The upper shell of a robot's wrist camera is also the grip by which people guide the arm. Positions: distance from tool axis, sideways offset, depth below the module's seam.

- It butts against the module's 85 mm cylinder, on a bed of sealant. The cylinder ends at depth 39.5, over a light ring.
- Metal bracket: foot 33.2 mm wide, depth 4.4 to 37.2, distance 40.5 to 46.5. Its rib, at depth 13.6, takes M3 screws upward at (65, 0) and (89, 0).
- Two M3 posts hang from the same depth at (91, −14) and (63, 14).
- Lower shell: meets at depth 42, outline 60 × 65 mm centred at 77. Its tongue, 2 mm high, lies 1.4 mm inside the outline, under 1 mm of squeezed foam.
- Three M10 push buttons, two on one side and one on top; they stand 2.5 mm out and need flat seats.
- The turning wrist passes 13 mm above the seam.
- Pushes to 100 N; IP54; 1,000 a year.

A domed shell with a socket, bosses and button seats is a moulding at this volume. PC-ABS is tough enough for a grip and takes paint. The general wall is 2.2 mm.

A strap about 19 mm wide runs over the dome and is 3.6 mm thick. It gives the buttons flat seats on a curved shell, and its top is 6.5 mm above the seam, so the button clears the wrist by 4 mm. A finger on it does not: it needs 25 mm, and the turning wrist can crush it. A lower shell can't cure that: the button's top would have to lie at depth 12 and its seat at 14.5, below the top of the bracket's rib at 13.6. So the designer of the arm's controller is asked for safety-rated joint limits that let no other part of the arm swing within 25 mm of the shell or its buttons. Only the round barrel next to the module is exempt: it is always nearer, but turns past at a constant gap. The limits hold whenever guiding or the shell's buttons are switched on, and neither can be switched on outside them. Until they are set, nobody may guide the arm by this shell or press its buttons.

The saddle toward the module is 38 mm wide. Its socket fits the bracket's foot with 0.1 to 0.2 mm of play at each side, so the foot steadies the shell. The saddle flares toward the cylinder but ends in a blunt edge, because a feather edge would not fill. Slides form the saddle and the strap's ends. The two side buttons' holes lean 21° apart, and are drilled after moulding.

Four bosses at depth 13.6 take threaded inserts for the bracket's screws and the posts. A step inside the lower edge takes the tongue and foam.

CAD program (FreeCAD, mm):

```python
"""Pod head: the camera's upper shell. The hood is the lower one.

X is the distance from the tool's axis, Y the sideways offset and Z the height above the module's seam, so depths are negative.
"""

import math
import FreeCAD as App
import Part
from FreeCAD import Vector

SMALL_R = 42.5  # the module's outside radius at the seams
WALL = 2.2  # mouldings
INSIDE_ROUND = 0.5  # radius of a moulding's inside corners, as a share of its wall
MODULE_BORE = 35
MODULE_MOUTH = 30
POD_X, POD_SEAM, POD_HALF, POD_CORNER = 77, -42, (30, 32.5), 24
POD_PROFILE = ((33, POD_SEAM), (31.5, -17), (23.5, 0.5), (14, 6.5))  # half width and height of the strap over the pod
STRAP_WIDTHS, RIB_WIDTHS, STRAP, STRAP_END, STRAP_END_R = (19.6, 18.4), (14.4, 15.6), 3.6, POD_SEAM + 2, 10
SADDLE_WIDTH = 38
SADDLE_TOP = -2
SADDLE_END = 58.5
SADDLE_BLEND = (1.6, 46)
SADDLE_LAND = 38.7  # the flare stops at this X, and meets the module with a blunt land that the melt can fill
POD_POSTS = ((POD_X + 14, -14), (POD_X - 14, 14))
POD_BOSS_Z = -13.6
HEAD_SCREWS = ((POD_X - 12, 0), (POD_X + 12, 0))
HOOD_WALL, LIP, LIP_HEIGHT, LIP_PLAY = 2.8, 1.4, 2, 0.15  # the hood's half lap in the head
POD_GASKET_FITTED = 1


def outline(points, radii, inset=0.0):
    """A convex face with rounded corners, drawn in by the inset. A radius of 0 leaves the corner sharp."""
    corners = []
    for i, (p, r) in enumerate(zip(points, radii)):
        u = (points[i - 1] - p).normalize()
        v = (points[(i + 1) % len(points)] - p).normalize()
        inward = (u + v).normalize()
        half = u.getAngle(v) / 2
        p = p + inward * (inset / math.sin(half))
        if r:
            r -= inset
            reach = r / math.tan(half)
            corners.append((p + u * reach, p + inward * (r / math.sin(half) - r), p + v * reach))
        else:
            corners.append((p,))
    edges = []
    for corner, following in zip(corners, corners[1:] + corners[:1]):
        if len(corner) == 3:
            edges.append(Part.Arc(*corner).toShape())
        edges.append(Part.LineSegment(corner[-1], following[0]).toShape())
    return Part.Face(Part.Wire(edges))


def pod_sketch(radius, inset):
    """The pod's outline seen along X, drawn on below the seam."""
    (y0, z0), (y1, z1) = POD_PROFILE[:2]
    side = [(y0 + (y0 - y1), z0 + (z0 - z1)), *POD_PROFILE[1:]]
    points = [Vector(0, y, z) for y, z in side] + [Vector(0, -y, z) for y, z in reversed(side)]
    return outline(points, [0] + 6 * [radius] + [0], inset)


def pod_dome(wall=0.0):
    """The outline's flank, carried round four corners."""
    x, y = (half - POD_CORNER for half in POD_HALF)
    flank = pod_sketch(18, 0.5 + wall).translated(Vector(0, -y, 0))
    flank = flank.common(Part.makeBox(2, 50, 100, Vector(-1, 0, POD_SEAM))).Faces[0]
    core = Part.makeBox(2 * x, 2 * y, POD_PROFILE[-1][1] - 0.5 - wall - POD_SEAM, Vector(POD_X - x, -y, POD_SEAM))
    pieces = []
    for k, (dx, dy) in enumerate(((x, y), (-x, y), (-x, -y), (x, -y))):
        side = flank.extrude(Vector(2 * (x if k % 2 else y), 0, 0))
        corner = flank.revolve(Vector(0, 0, 0), Vector(0, 0, 1), 90)
        for piece in (side, corner):
            piece = piece.rotated(Vector(0, 0, 0), Vector(0, 0, 1), 90 * k - 90)
            pieces.append(piece.translated(Vector(POD_X + dx, dy, 0)))
    return core.multiFuse(pieces).removeSplitter()


def strap_body(widths, inset=0.0):
    """The strap that runs over the pod and gives the buttons flat seats; so wide at the seam and at the top."""
    (foot, head), top = widths, POD_PROFILE[-1][1] + 1
    body = pod_sketch(9, inset).translated(Vector(POD_X - foot, 0, 0)).extrude(Vector(2 * foot, 0, 0))
    taper = Part.makePolygon([
        Vector(POD_X - foot / 2, -50, POD_SEAM),
        Vector(POD_X + foot / 2, -50, POD_SEAM),
        Vector(POD_X + head / 2, -50, top),
        Vector(POD_X - head / 2, -50, top),
        Vector(POD_X - foot / 2, -50, POD_SEAM),
    ])
    return body.common(Part.Face(taper).extrude(Vector(0, 100, 0)))


def saddle_sketch(x, inset, flare=0, corner=0):
    half, low, top = SADDLE_WIDTH / 2 - inset + flare, POD_SEAM + 2 * inset, SADDLE_TOP - inset  # the floor reaches up past the light ring
    points = [Vector(x, -half, low), Vector(x, half, low), Vector(x, half - 2, top), Vector(x, 2 - half, top)]
    return outline(points, [corner, corner, 15 - inset, 15 - inset])


def pod_outside():
    # the strap's round ends
    left, right, low = POD_X - STRAP_END_R, POD_X + STRAP_END_R, STRAP_END + STRAP_END_R
    end_arc = Part.Arc(Vector(left, -50, low), Vector(POD_X, -50, STRAP_END), Vector(right, -50, low)).toShape()
    sides = Part.makePolygon([Vector(right, -50, low), Vector(right, -50, -STRAP_END), Vector(left, -50, -STRAP_END), Vector(left, -50, low)])
    slot = Part.Face(Part.Wire([end_arc] + sides.Edges)).extrude(Vector(0, 100, 0))
    body = strap_body(STRAP_WIDTHS).common(slot)

    body = body.fuse(pod_dome()).removeSplitter()
    flare, end = SADDLE_BLEND
    body = body.fuse(saddle_sketch(end, 0).extrude(Vector(POD_X - 10 - end, 0, 0))).removeSplitter()

    # the corner where the saddle runs into the dome
    blend = []
    for e in body.Edges:
        box = e.BoundBox
        if box.XMin > end + 0.5 and box.XMax < POD_X - 17 and POD_SEAM + 1 < box.ZMax < SADDLE_TOP + 1:
            blend.append(e)
    body = body.makeFillet(INSIDE_ROUND * WALL, blend)

    sections = [saddle_sketch(end - share * (end - SADDLE_LAND), 0, flare * share ** 2).OuterWire for share in (0, 0.5, 1)]
    land = saddle_sketch(SADDLE_LAND, 0, flare).extrude(Vector(MODULE_BORE - SADDLE_LAND, 0, 0))
    body = body.multiFuse([Part.makeLoft(sections, True, False), land]).removeSplitter()
    module = Part.makeCylinder(SMALL_R, 100, Vector(0, 0, -50)).rotated(Vector(0, 0, 0), Vector(0, 0, 1), 180)
    return body.cut(module)


def seam_sketch(inset):
    """The head's outline at the seam."""
    x, y = POD_HALF
    points = [Vector(POD_X + dx, dy, POD_SEAM) for dx, dy in ((-x, -y), (x, -y), (x, y), (-x, y))]
    return outline(points, 4 * [POD_CORNER], inset)


def pod_room():
    rib = strap_body(RIB_WIDTHS).cut(strap_body(STRAP_WIDTHS, STRAP))
    places = [Vector(x, y, POD_BOSS_Z) for x, y in POD_POSTS + HEAD_SCREWS]
    bosses = [Part.makeCone(3.8, 4.1, 18, p) for p in places]
    holes = [Part.makeCone(2.02, 1.89, 14, p) for p in places]
    lip = seam_sketch(HOOD_WALL - LIP - LIP_PLAY).extrude(Vector(0, 0, LIP_HEIGHT + POD_GASKET_FITTED))
    room = pod_dome(WALL).cut(rib)
    for boss in bosses:
        room = room.cut(boss)
    return room.multiFuse(holes + [lip]).removeSplitter()


def saddle_room():
    """The hollow of the saddle: a socket that fits over the bracket's foot."""
    sections = [saddle_sketch(x, wall, corner=INSIDE_ROUND * WALL).OuterWire for x, wall in ((MODULE_MOUTH, WALL - 0.2), (SADDLE_END, WALL + 0.3))]
    return Part.makeLoft(sections, True, False)


def pod_buttons():
    """Seats of the three buttons: two on the pod's side and one on top."""
    seats = []
    for (y0, z0), (y1, z1) in zip(POD_PROFILE[:2], POD_PROFILE[1:3]):
        seats.append((Vector(POD_X, -(y0 + y1) / 2, (z0 + z1) / 2), Vector(0, z0 - z1, y0 - y1).normalize()))
    return [*seats, (Vector(POD_X, 0, POD_PROFILE[-1][1]), Vector(0, 0, 1))]


part = pod_outside().cut(pod_room()).cut(saddle_room())
depth = 2 * STRAP + 2
for centre, normal in pod_buttons():
    part = part.cut(Part.makeCylinder(5.1, depth, centre - normal * (depth / 2), normal))

result = part.removeSplitter()
Part.show(result)
```
